- Holds a lithium pack inside a foam-filled float and leads its heat to a water-cooled bracket. Two per product, 2,000 a year.
- Stations in mm along the axis from the leg's end, negative going forward.
- Pack: 82 mm across, from -64 to -229, potted in place with 3 mm of resin beyond its forward end.
- Bracket spigot: 83.7 mm across, from -14 to -4, with four tapped M3 holes at -9, every 90 degrees.
- The can slides through a 94 mm opening in the leg's end into a well in the foam. The well is 95 mm wide as far as -18, which clears the heads of the M3 screws (1.65 mm high), and 90 mm beyond.
- Heat path wanted: about 0.8 W/K from mid-pack to the spigot, since foam carries almost nothing away.
- Leads pass both ends. The inside is normally dry.

The heat path decides this piece. A plastic sleeve would hold the pack just as well but leave it insulated in foam.

Drawn 6063 tube of 88 x 2 mm fits between spigot and well: its 84 mm bore slides over the spigot with 0.3 mm to spare, filled with heat paste, and 1 mm is left all round in the well. The metal section is π x 86 x 2 = 540 mm². From mid-pack to the screws is 137 mm, so at 0.2 W/mm K it conducts 0.2 x 540 / 137 = 0.8 W/K. Halving the wall would halve that.

A plain tube needs only sawing to 228 mm and four 3.4 mm cross holes drilled in a jig. Tumbling then breaks the sawn edges, which would otherwise cut into the leads. The forward end stays open, and the potting closes it.

CAD program (build123d, mm):

```python
"""Battery can. It goes onto the bracket with heat paste: 0.8 W/K to the water holds the cells' rise to 24 K over a whole discharge at full power."""

import math
from build123d import *

HIGH = (Align.CENTER, Align.CENTER, Align.MAX)
PILOT_S = -4
BATTERY_L = 165
BATTERY_S = -64
CELL_CAN_D = 88
CELL_CAN_WALL = 2
CELL_CAN_SCREW_S = -9
POTTING_CAP = 3
CLEARANCE = {3: 3.4, 4: 4.5}  # holes for screws
CELL_CAN_BORE, CELL_CAN_S = CELL_CAN_D - 2 * CELL_CAN_WALL, BATTERY_S - BATTERY_L - POTTING_CAP


def at_angle(r, degrees, z=0):
    return Vector(r * math.cos(math.radians(degrees)), r * math.sin(math.radians(degrees)), z)


def radial(r, degrees, z):
    """A place on a cylinder, with z pointing outward."""
    return Location(at_angle(r, degrees, z), (0, 0, degrees)) * Rot(0, 90, 0)


RADIAL_ANGLES = range(0, 360, 90)
CELL_CAN_ANGLES = [angle + 45 for angle in RADIAL_ANGLES]

with BuildPart() as can:
    with Locations((0, 0, PILOT_S)):
        Cylinder(CELL_CAN_D / 2, PILOT_S - CELL_CAN_S, align=HIGH)
        Hole(CELL_CAN_BORE / 2)
    with Locations(*[radial(CELL_CAN_D / 2, angle, CELL_CAN_SCREW_S) for angle in CELL_CAN_ANGLES]):
        Hole(CLEARANCE[3] / 2, 2 * CELL_CAN_WALL)

result = can.part
```
